A drone's nose shell needs a frame inside it. Datum: x from the centre plane, y aft, z up from the ground. At y -158 the shell is about 144 wide inside and its belly is near z 95. The shell's upper edge, where the battery hatch meets it, is a plane through y -10, z 170 that droops 6° forward.

The frame must:
- carry the front edge of a 3 mm battery tray, underside at z 110, front at y -154, 76 wide; about 60 N in a hard landing
- stop the two batteries, whose front is at y -153; each is 106 wide and 35 high, and they are stacked from z 113 and strapped to the tray
- take the hatch's tongue, 20 x 2.5, which slides aft at z 140 to y -154.3
- hold a satellite receiver, 44 in diameter, underside at x 0, y -218, z 136, and pass its 2 mm lead aft at x -5, z 104
- take two M3 belly-cover screws at x ±30, y -138
- keep rain out of the hatch seam, which runs aft to y -10 on both sides; the hatch's locking lugs need the room behind y -44.

100 a year.

Six jobs meet in one curved nose, so I make one piece of sintered PA12, left bare for the glue.

A 4 mm web at y -158 to -154 stops the batteries 1 mm ahead of them. It ends near z 153, so it catches the upper one by only about 5 mm, and the straps must keep that one from riding over it. A sill 14 mm deep and 80 mm wide rises from the belly to z 110 and carries the tray; the web takes its front 4 mm, so the tray bears on 10 x 76 mm, where 60 N is next to nothing (0.08 MPa). The tongue enters a 21 x 3 mm slot, which leaves 1 mm across and 0.5 in height.

A band 1.3 mm thick follows the shell with a 0.19 mm glue line and stiffens it. Along the hatch seam the band carries a lip that stands 3 mm above the parting plane, behind the hatch's edge, so drizzle has to climb to get in. That doesn't keep rain out in flight: at 20 m/s the air's pressure on the nose, 245 Pa, can lift water 25 mm. The lip also ends at y -47, to clear the hatch's lugs, and leaves the last 37 mm of the seam on each side without one. So before any flight in rain, stretchy waterproof PVC tape 25 mm wide goes over the whole seam from outside, round the nose and 5 mm past both ends: about 630 mm, pressed onto clean, dry shells. It covers 10 mm above the seam and 15 mm below, because the heads of the hatch's locking screws reach 8.4 mm below the seam, and 20 mm tape laid evenly would have only 1.6 mm left to stick beneath them. Opening the hatch breaks the seal, so after each change of batteries the seam needs new tape before it meets rain; a roll goes with every drone.

The receiver sits on a 2 mm shelf with a gusset to the web. Its lead drops through a 6 mm hole and leaves through a 7 mm one. Two 9 mm bosses hold M3 inserts for the cover.

The model, in CadQuery:

```python
"""Front frame. Stiffens the nose and its rim, stops the batteries, takes the hatch's tongue and carries the satellite receiver"""

import math
import cadquery as cq

WALL = 1.5  # wall of the pod
BOND = 0.19  # glue line under a formed skin, and between an upper and a lower one
FAR = 1000
M3_CLEAR = 3.4
INSERT_D = 4
INSERT_LENGTH = 4
POD = cq.Location((0, -10, 170), (1, 0, 0), 6)  # the pod's own frame, in which POD_ROWS, COVER_SCREWS and SILL are given
NOSE_DOME = 62
POD_ROWS = [  # y, half width, belly, widest line, back, fullness below, lean of the section
    (-274, 52, -40, 0, 31, 2.5, 0),
    (-195, 60, -51, 0, 38, 2.5, 0),
    (-155, 72, -61, 0, 43, 2.5, 0),
    (-110, 83, -68, 0, 47, 2.5, 0),
    (-55, 93, -74, 0, 47, 2.5, 0),
    (5, 98, -79, 0, 44, 2.5, 0),
    (65, 99, -86, -8, 39, 2.6, 0),
    (135, 97, -92, -19, 30, 2.7, 0),
    (205, 90, -95, -30, 15, 2.8, 0),
    (265, 76, -99, -52, -3, 2.6, 2),  # the tail's shape
    (315, 58, -107, -68, -23, 2.3, 4),
    (356, 36, -116, -80, -44, 2, 6),
]
POD_BACK_FULL, POD_DRAFT = 2.25, 2.5
BAND = 3.0  # depth under the pod's surface to which the frames' bands reach
COVER_SCREWS = [(x, y) for y in (-135, -20) for x in (30, -30)]
SILL, SILL_END = (-6, 3), -36  # z of the strip behind the battery hatch's seam, and y of its ends; for flight in rain the seam is taped outside
TRAY_Z = 110
FRONT_WEB_Y, FRONT_WEB, TONGUE_Z = -158, 4, 140
GNSS, GNSS_D = (0, -218, 136), 44  # in the nose, ahead of every lead that carries the drives' current
NOSE_LEAD, NOSE_LEAD_Y = (-5, 104), -180  # x and z of its lead under the tray, and where that leaves the shelf


def block(x=(-FAR, FAR), y=(-FAR, FAR), z=(-FAR, FAR)):
    return cq.Workplane("XY", origin=(x[0], y[0], z[0])).box(x[1] - x[0], y[1] - y[0], z[1] - z[0], centered=False)


def drum(place, d, z0, z1):
    return cq.Workplane(cq.Plane(place)).workplane(offset=z0).circle(d / 2).extrude(z1 - z0)


def in_pod(body):
    """Moves a body from the pod's own frame to the aircraft's."""
    return cq.Workplane(obj=body.val().moved(POD))


def even(rows, count):
    """Rows at even steps, on curves that pass through the given ones and never overshoot them."""
    steps = [math.hypot(b[0] - a[0], max(abs(v - u) for u, v in zip(a[1:], b[1:]))) for a, b in zip(rows, rows[1:])]
    rates = [[(v - u) / h for u, v in zip(a, b)] for a, b, h in zip(rows, rows[1:], steps)]
    slopes = [rates[0], *([2 * p * q / (p + q) if p * q > 0 else 0 for p, q in zip(a, b)] for a, b in zip(rates, rates[1:])), rates[-1]]
    out = []
    for i in range(count):
        s, k = i * sum(steps) / (count - 1), 0
        while k < len(steps) - 1 and s > steps[k]:
            s, k = s - steps[k], k + 1
        t, h = s / steps[k], steps[k]
        out.append([(1 + 2 * t) * (1 - t) ** 2 * a + t * (1 - t) ** 2 * h * p + t * t * (3 - 2 * t) * b + t * t * (t - 1) * h * q for a, b, p, q in zip(rows[k], rows[k + 1], slopes[k], slopes[k + 1])])
    return out


def pod_arch(row, way):
    """Thirteen points over the back (way 1) or under the belly (-1) of a section, each with its tangent."""
    y, half, low, mid, high, full, lean = row
    rise, power = (high - mid, min(full, POD_BACK_FULL)) if way > 0 else (low - mid, full)
    draft = math.tan(math.radians(POD_DRAFT)) * abs(rise) * min(2 * (full - 2), 1)
    up = cq.Vector(0, math.sin(math.radians(lean)), math.cos(math.radians(lean)))
    turns = [k * math.pi / 400 for k in range(401)]
    ups = [abs(math.sin(t)) ** (2 / power) if 0 < k < 400 else 0 for k, t in enumerate(turns)]
    fine = [cq.Vector((half - draft * r) * math.copysign(abs(math.cos(t)) ** (2 / power), math.cos(t)), y, mid) + up * (rise * r) for t, r in zip(turns, ups)]
    run = [0]
    for a, b in zip(fine, fine[1:]):
        run.append(run[-1] + (b - a).Length)
    inner = []
    for k in range(1, 12):
        s = run[-1] * k / 12
        i = sum(r <= s for r in run) - 1
        chord = fine[i + 1] - fine[i]
        inner.append((fine[i] + chord * ((s - run[i]) / (run[i + 1] - run[i])), chord))
    return [(fine[0], up * rise + cq.Vector(-draft, 0, 0)), *inner, (fine[-1], up * -rise + cq.Vector(-draft, 0, 0))]


def pod_arches():
    y, half, low, mid, high, full, lean = POD_ROWS[0]
    dome = [(y + NOSE_DOME * (1 - math.sqrt(1 - f * f)), half * f, low * f, mid, high * f, full, lean) for f in (0.06, 0.2, 0.35, 0.5, 0.65, 0.8, 0.9)]
    return [{way: pod_arch(row, way) for way in (1, -1)} for row in even(dome + POD_ROWS[1:], 40)]


arches = pod_arches()


def pod(depth=0):
    """The pod in its own frame, or what lies that deep under its surface."""
    wires = []
    for k, arch in enumerate(arches):
        edges = []
        for way in (1, -1):
            points = []
            for i, (point, tangent) in enumerate(arch[way]):
                if i in (0, 12):
                    tangent = arch[1][i][1].normalized() * way - arch[-1][i][1].normalized() * way
                if k in (0, len(arches) - 1):
                    along = cq.Vector(0, 1, 0)
                else:
                    along = arches[k + 1][way][i][0] - arches[k - 1][way][i][0]
                if k == len(arches) - 1:
                    along = (arch[1][0][0] - arch[1][12][0]).cross(arch[1][6][0] - arch[-1][6][0])
                    along = along * math.copysign(1, along.y)
                inward = cq.Vector(0, 1, 0) if k == 0 else tangent.cross(along).normalized() * way
                points.append(point + inward * depth)
            step = sum((b - a).Length for a, b in zip(points, points[1:])) / 12
            tangents = [arch[way][i][1].normalized() * step for i in (0, 12)]
            edges.append(cq.Edge.makeSpline(points, tangents, parameters=list(range(13)), scale=False))
        wires.append(cq.Wire.assembleEdges(edges))
    return cq.Workplane(obj=cq.Solid.makeLoft(wires))


def on_belly(solid, x, y):
    """Where a ray from below meets the solid; z points out of it."""
    ray = cq.Edge.makeLine(cq.Vector(x, y, -200), cq.Vector(x, y, 0))
    foot = min(ray.intersect(solid).Vertices(), key=lambda v: v.Center().z)
    point = foot.Center()
    normal = min(solid.Faces(), key=lambda f: f.distance(foot)).normalAt(point)
    if normal.z > 0:
        normal = normal * -1
    return cq.Location(cq.Plane(point, normal.cross(cq.Vector(0, 1, 0)), normal))


UNDER_SHELL = cq.Location((0, 0, -WALL - BOND - 0.1))  # from a screw's head to its insert

skin = pod().val()
screws = [POD * on_belly(skin, x, y) for x, y in COVER_SCREWS[:2]]
web = block(y=(FRONT_WEB_Y, FRONT_WEB_Y + FRONT_WEB)).cut(in_pod(block(z=(-2, FAR))))
ledge = block((-40, 40), (FRONT_WEB_Y, FRONT_WEB_Y + 14), (0, TRAY_Z))
_, shelf_y, shelf_z = GNSS
through_web = (FRONT_WEB_Y - 1, FRONT_WEB_Y + 5)

# band under the skin, with the web, the ledge and the screws' bosses
hollow = in_pod(pod(BAND)).cut(web).cut(ledge)
for place in screws:
    hollow = hollow.cut(drum(place, 9, -8, 0))
region = block(y=(-178, -128), z=(-FAR, -2)).union(block(y=(-FAR, SILL_END), z=(SILL[0], -0.5)))
frame = in_pod(pod(WALL + BOND).intersect(region)).cut(hollow)

# lip behind the hatch's seam
lip = pod(WALL + 0.6).intersect(block(z=(0.5, SILL[1]))).cut(pod(BAND + 0.5)).faces("|Z").faces(">Z").val()
rim = cq.Workplane(obj=cq.Solid.extrudeLinear(lip, cq.Vector(0, 0, -SILL[1] - 2.5)))
rim = rim.intersect(block(y=(-FAR, SILL_END - 1)), clean=False)
frame = frame.union(in_pod(rim), clean=False)

# shelf for the satellite receiver, and its rib
shelf_r = GNSS_D / 2 - 4
shelf_neck = math.sqrt(shelf_r**2 - 10**2)
shelf_end = FRONT_WEB_Y + 1 - shelf_y
shelf = (
    cq.Workplane("XY", origin=(0, shelf_y, shelf_z))
    .moveTo(-10, shelf_end)
    .lineTo(-10, shelf_neck)
    .threePointArc((0, -shelf_r), (10, shelf_neck))
    .lineTo(10, shelf_end)
    .close()
    .moveTo(NOSE_LEAD[0], NOSE_LEAD_Y - shelf_y)
    .circle(3)
    .extrude(-2)
)
rib = (
    cq.Workplane("YZ", origin=(-1, 0, 0))
    .polyline([(shelf_y, shelf_z - 1), (shelf_y, shelf_z - 4), (FRONT_WEB_Y + 1, shelf_z - 22), (FRONT_WEB_Y + 1, shelf_z - 1)])
    .close()
    .extrude(2)
)
frame = frame.union(shelf, clean=False).union(rib, clean=False)

# lead, windows and the hatch's tongue
lead = cq.Workplane("XZ", origin=(NOSE_LEAD[0], FRONT_WEB_Y - 1, NOSE_LEAD[1])).circle(7 / 2).extrude(-16)
frame = frame.cut(lead, clean=False)
for x in (-25, 25):
    window = block((x - 13, x + 13), through_web, (126 - 9, 126 + 9)).edges("|Y").fillet(6)
    frame = frame.cut(window, clean=False)
frame = frame.cut(block((-10.5, 10.5), through_web, (TONGUE_Z - 0.3, TONGUE_Z + 2.7)), clean=False)

# insert seats
for place in screws:
    seat = place * UNDER_SHELL
    frame = frame.cut(drum(seat, INSERT_D, -INSERT_LENGTH, 1), clean=False)
    frame = frame.cut(drum(seat, M3_CLEAR, -INSERT_LENGTH - 4, 0), clean=False)

result = frame
```
